This part locks a hand blender's foot into its motor handle. Datum: the end of the foot's tube; the handle's flat end is at -28 mm.

- Handle: collar bored for 30 mm. Two opposite tongues need openings 8 x 3.5 mm, lower edge at -21 mm. At 90° to them, slots take keys 2.8 mm wide and 1.2 mm proud. It must slide in easily.
- Housing, polypropylene: a 22 mm collar ending at the datum, with a 1 mm chamfer; permanent watertight joint, up to 5 mm above.
- Upper bush: 18 mm flange from 0 to -1.5 mm, true to the shaft.
- Washer and clip, 10 mm across, turning down to -2.95 mm.
- Lip seal 5 x 10 x 4, its back at -4.65 mm.
- Coupler, 12 mm across, turning below -9.1 mm.
- 100 N pull, 1 N m.
- 200,000 a year.

Polypropylene matches the housing, so the two can be welded ultrasonically. A skirt goes round the collar, and a bead inside it, 0.3 mm a side tight, melts into a ring. With about 1.2 mm of full contact above the collar's chamfer, 100 N gives 1.2 MPa.

The sleeve is 30 mm across with a wall of 2 to 3 mm and 1° of draft, and ends 1 mm short of the handle. Its mouth is chamfered 1.2 mm over 2.4 mm, to lead it in and lift the tongues. Two windows, formed by slides, catch them; each bears 50 N on 8 x 2 mm, or 3 MPa. Two ribs take the torque at 32 N each, and end in 4 mm points that find the slots.

An 18.1 mm recess centres the sleeve on the bush's flange. Below it, a room 11.4 mm across clears the washer and clip, and a boss with a 10 mm bore and a stop holds the seal.

CAD program (FreeCAD, mm):

```python
"""Latch sleeve. The handle's sprung tongues ride over the lead-in and catch in the two windows."""

import FreeCAD as App
import Part
from FreeCAD import Vector
from math import radians, sin, tan

DRAFT, CORNER_R = 1, 0.8  # inside the mouldings
CHAMFER = 0.3
LEAD_L = 1
FLANGE_T = 1.5  # the upper bush's flange, which stops on the tube's end
TUBE_D = 18
TUBE_Z = 28
COLLAR_D = 22
SLEEVE_D, SLEEVE_WALL, SLEEVE_Z, SLEEVE_LEAD = 30, 2, 1, 1.2
LATCH_W, LATCH_H, LATCH_Z = 8, 3.5, 6
RIBS, RIB_ANGLE, RIB_W, RIB_H, RIB_Z, RIB_POINT, RIB_TIP = 2, 90, 2.8, 1.2, 3, 4, 0.3
SKIRT_H, SLEEVE_PLAY = 5, 0.1
BEAD = 0.3
BEAD_H = 2.5
WASHER_D = 10
WASHER_T = 0.5
END_PLAY = 0.25
SEAL_D = 10
UPPER_SEAL_H = 4
SEAL_STOP_T = 1
RUNNING_GAP = 0.7
CLIP_T = 0.7
OUTER_CLIP_Z = TUBE_Z - FLANGE_T - END_PLAY - WASHER_T - CLIP_T
UPPER_SEAL_Z = OUTER_CLIP_Z - RUNNING_GAP - SEAL_STOP_T  # its back


def rise(run, angle=DRAFT):
    return run * tan(radians(angle))


def rounded_outline(points, corners, radius=CORNER_R):
    """Closed wire through the points, with an arc at each of the given corners."""
    edges, ends = [], []
    for before, corner, after in zip(points[-1:] + points[:-1], points, points[1:] + points[:1]):
        start, end = corner, corner
        if corner in corners:
            back, ahead = (before - corner).normalize(), (after - corner).normalize()
            half = back.getAngle(ahead) / 2
            start = corner + back * (radius / tan(half))
            end = corner + ahead * (radius / tan(half))
            middle = corner + (back + ahead).normalize() * (radius / sin(half) - radius)
            edges.append(Part.Arc(start, middle, end).toShape())
        ends.append((start, end))
    for (_, start), (end, _) in zip(ends, ends[1:] + ends[:1]):
        edges.append(Part.LineSegment(start, end).toShape())
    return Part.Wire(Part.sortEdges(edges)[0])


def rib_section(z, length, width):
    x, dx, dy = SLEEVE_D / 2, length / 2, width / 2
    return Part.makePolygon([
        Vector(x - dx, -dy, z), Vector(x + dx, -dy, z), Vector(x + dx, dy, z), Vector(x - dx, dy, z),
        Vector(x - dx, -dy, z),
    ])


def sleeve_body():
    """z = 0 is the face that stops on the housing's collar. The upper bush's flange centres the sleeve, and the boss holds the upper seal."""
    r, mouth, floor = SLEEVE_D / 2, SLEEVE_Z - TUBE_Z, -SLEEVE_WALL
    lean, bore, skirt, seat = rise(-mouth), r - SLEEVE_WALL, COLLAR_D / 2, SEAL_D / 2
    back, flange, boss = UPPER_SEAL_Z - TUBE_Z, (TUBE_D + SLEEVE_PLAY) / 2, seat + SLEEVE_WALL
    face, room, recess = back - UPPER_SEAL_H, WASHER_D / 2 + RUNNING_GAP, -FLANGE_T - 2 * SLEEVE_PLAY
    points = [
        (seat + CHAMFER, face), (boss, face), (boss + rise(UPPER_SEAL_H), back - SEAL_STOP_T), (skirt, floor),
        (bore - 2 * lean, floor), (bore - lean, mouth), (r - lean - SLEEVE_LEAD, mouth), (r - lean, mouth + 2 * SLEEVE_LEAD), (r, 0),
        (skirt + SLEEVE_WALL, 0), (skirt + SLEEVE_WALL - rise(SKIRT_H), SKIRT_H), (skirt + 2 * SLEEVE_PLAY, SKIRT_H),
        (skirt + SLEEVE_PLAY, BEAD_H + SLEEVE_PLAY), (skirt - BEAD + rise(BEAD_H), BEAD_H - BEAD), (skirt - BEAD, 0),
        (flange + CHAMFER, 0), (flange, -CHAMFER), (flange, recess), (room + SLEEVE_WALL, recess),
        (room, back + SEAL_STOP_T), (seat - SEAL_STOP_T, back + SEAL_STOP_T), (seat - SEAL_STOP_T, back), (seat, back), (seat, face + LEAD_L),
    ]
    corners = [
        (bore - 2 * lean, floor), (skirt + SLEEVE_WALL, 0), (boss + rise(UPPER_SEAL_H), back - SEAL_STOP_T),
    ]
    section = rounded_outline([Vector(x, 0, z) for x, z in points], [Vector(x, 0, z) for x, z in corners])
    sleeve = Part.Face(section).revolve(Vector(0, 0, 0), Vector(0, 0, 1), 360)
    # The ribs take the motor's reaction; their points find the handle's slots
    tip = mouth + RIB_Z
    rib = Part.makeLoft([
        rib_section(0, 2 * RIB_H, RIB_W),
        rib_section(tip + RIB_POINT, 2 * (RIB_H - rise(-tip - RIB_POINT, DRAFT / 2)), RIB_W - lean),
        rib_section(tip, 2 * (RIB_H - rise(-tip, DRAFT / 2)), RIB_TIP),
    ], True, True)
    for i in range(RIBS):
        sleeve = sleeve.fuse(rib.rotated(Vector(0, 0, 0), Vector(0, 0, 1), RIB_ANGLE + i * 360 / RIBS))
    return sleeve.removeSplitter()


def latch_section(x, growth):
    dy, dz = LATCH_W / 2 + growth, LATCH_H / 2 + growth
    z = SLEEVE_Z - TUBE_Z + LATCH_Z + LATCH_H / 2
    points = [Vector(x, -dy, z - dz), Vector(x, dy, z - dz), Vector(x, dy, z + dz), Vector(x, -dy, z + dz)]
    return rounded_outline(points, points, 0.5 + growth)


def latch_window(reach):
    start = SLEEVE_D / 2 - 2 * SLEEVE_WALL
    return Part.makeLoft([latch_section(start, 0), latch_section(start + reach, rise(reach))], True, True)


window = latch_window(3 * SLEEVE_WALL)
result = sleeve_body().cut(window).cut(window.rotated(Vector(0, 0, 0), Vector(0, 0, 1), 180))
Part.show(result)
```
